- One of seven bolts that clamp a flywheel to a car engine's crankshaft; 1.4 million a year.
- Measured from the seat under the head: the flywheel's hub is ductile iron (370 MPa yield), 10 mm thick, with a 9.5 mm hole opened to 10.2 mm at the seat.
- Below it the crankshaft has an M9 x 1 thread, 16 mm long and open to crankcase oil. No oil may pass.
- The clutch disc turns 8 mm above the seat.
- The bolts stand on a 65 mm circle, the nearest two 26.4 mm apart; a socket must fit over each.
- Together they must hold 720 N m by friction alone (coefficient 0.15), so each needs at least 21.1 kN of clamp.
- They must not work loose under engine vibration, from -40 to 150 °C.

Tightened to 55 N m, an M9 x 1 bolt pulls about 55/(0.2 × 0.009) = 30.6 kN, well over the 21 kN needed. Over the thread's 51 mm² that is 600 MPa, which calls for class 10.9: 23MnB4 steel, hardened and phosphated.

The head must be low but wide. At 6 mm high it leaves 2 mm under the clutch disc. At 17 mm across flats it spreads the clamp over more than 140 mm², under 220 MPa on the iron.

The shank is 24 mm long, so 14 mm enters the crankshaft, about 1.5 diameters. A 0.5 mm radius under the head relieves the neck and fits inside the hole's 10.2 mm mouth. The tip has a 0.8 mm chamfer to start the thread.

At 1.4 million a year the bolt is cold headed in two blows and thread rolled. A dry patch, from 12 to 22 mm below the head, lies wholly in the crankshaft's thread; it locks the bolt and seals out oil.

The part in FreeCAD (millimetres):

```python
"""Crank bolt."""

import FreeCAD as App
import Part
from FreeCAD import Vector
from math import cos, radians, sin, tan

CRANK_AF, CRANK_HEAD, CRANK_CROWN_D = 17, 6, 15.5
CRANK_M = 9
CRANK_LENGTH = 24
CRANK_NECK_R = 0.5
CRANK_TIP = 0.8


def hex_head(across_flats, height, crown_d):
    """A hexagon on z = 0, its corners chamfered at 30 degrees."""
    corner_r = across_flats / 2 / cos(radians(30))
    corner = corner_r + 0.1
    crown = Part.Face(Part.makePolygon([
        Vector(0, 0, 0),
        Vector(corner, 0, 0),
        Vector(corner, 0, height - (corner - crown_d / 2) * tan(radians(30))),
        Vector(crown_d / 2, 0, height),
        Vector(0, 0, height),
        Vector(0, 0, 0),
    ])).revolve(Vector(0, 0, 0), Vector(0, 0, 1), 360)
    points = [
        Vector(corner_r * cos(radians(a)), corner_r * sin(radians(a)), 0)
        for a in range(0, 360, 60)
    ]
    hexagon = Part.Face(Part.makePolygon(points + points[:1]))
    return hexagon.extrude(Vector(0, 0, height)).common(crown)


r = CRANK_M / 2
neck_start = Vector(r, 0, -CRANK_NECK_R)
neck_mid = Vector(r + CRANK_NECK_R * (1 - cos(radians(45))), 0,
                  -CRANK_NECK_R * (1 - sin(radians(45))))
neck_end = Vector(r + CRANK_NECK_R, 0, 0)
neck = Part.Arc(neck_start, neck_mid, neck_end).toShape()
outline = Part.makePolygon([
    neck_end,
    Vector(r + 1, 0, 0),
    Vector(0, 0, 1),
    Vector(0, 0, -CRANK_LENGTH),
    Vector(r - CRANK_TIP, 0, -CRANK_LENGTH),
    Vector(r, 0, CRANK_TIP - CRANK_LENGTH),
    neck_start,
])
profile = Part.Face(Part.Wire([neck] + outline.Edges))
shank = profile.revolve(Vector(0, 0, 0), Vector(0, 0, 1), 360)
bolt = hex_head(CRANK_AF, CRANK_HEAD, CRANK_CROWN_D).fuse(shank).removeSplitter()

result = bolt
Part.show(result)
```
